- Stiffens one curved edge of a clear polycarbonate chain guard panel, and closes the gap between panel and disc. Radii are from the cage's axis.
- Panel: 119.4 degrees of arc, inner radius 188 mm, 2 mm thick. Its edge has three notches, 2 mm deep and 6.4 degrees wide: one in the middle and one 40 degrees to each side.
- Disc: radius 172 mm; the panel's edge stops 1.6 mm short of its face.
- Bearing housings on the disc reach radius 171 mm.
- Openings must stay under 4 mm (ISO 13857); the chain is about 50 mm away.
- Someone may push the panel with 150 N; the chain runs 8.7 mm behind it.
- Sun, rain, 0 to 40 °C.
- 120 a year, six per machine.

A flat arc set square to the panel's edge makes the thin sheet much harder to dent, and it fills the ring at the same time. It runs from radius 174 to 188 mm. That stays 3 mm clear of the bearing housings, and the slanting gap to the disc's edge is √(2² + 1.6²) = 2.6 mm, under the 4 mm allowed.

It is cut from the same clear 2 mm polycarbonate as the panel, so both grow alike in the sun and the bond is not strained. Three tabs reach out through the notches, flush with the panel's outside. The middle one is 6 degrees wide and locates the rim. The outer two are 4.5 degrees, which forgives a panel that was bent slightly off. Laser cutting gives the tabs without any tool, though it browns the edges of polycarbonate. How far the edge yields at 150 N is to be tested.

The model, in CadQuery:

```python
"""Guard rim."""

import cadquery as cq

DISC_D = 344
BAND_R = 188
BAND_T = 2
BAND_ARC = 119.4
BAND_RIM_GAP = 2
BAND_TAB_ANGLES = (-40, 0, 40)
BAND_TAB_ARCS = (4.5, 6, 4.5)


def band_arc(inner, outer, z, height, arc, middle=0):
    """So many degrees of a ring about the cage's axis."""
    return (
        cq.Workplane("XZ")
        .moveTo(inner, z)
        .rect(outer - inner, height, centered=False)
        .revolve(arc, (0, 0, 0), (0, 1, 0))
        .rotate((0, 0, 0), (0, 0, 1), middle - arc / 2)
    )


piece = band_arc(DISC_D / 2 + BAND_RIM_GAP, BAND_R, 0, BAND_T, BAND_ARC)
for arc, angle in zip(BAND_TAB_ARCS, BAND_TAB_ANGLES):
    piece = piece.union(band_arc(BAND_R, BAND_R + BAND_T, 0, BAND_T, arc, angle))

result = piece
```
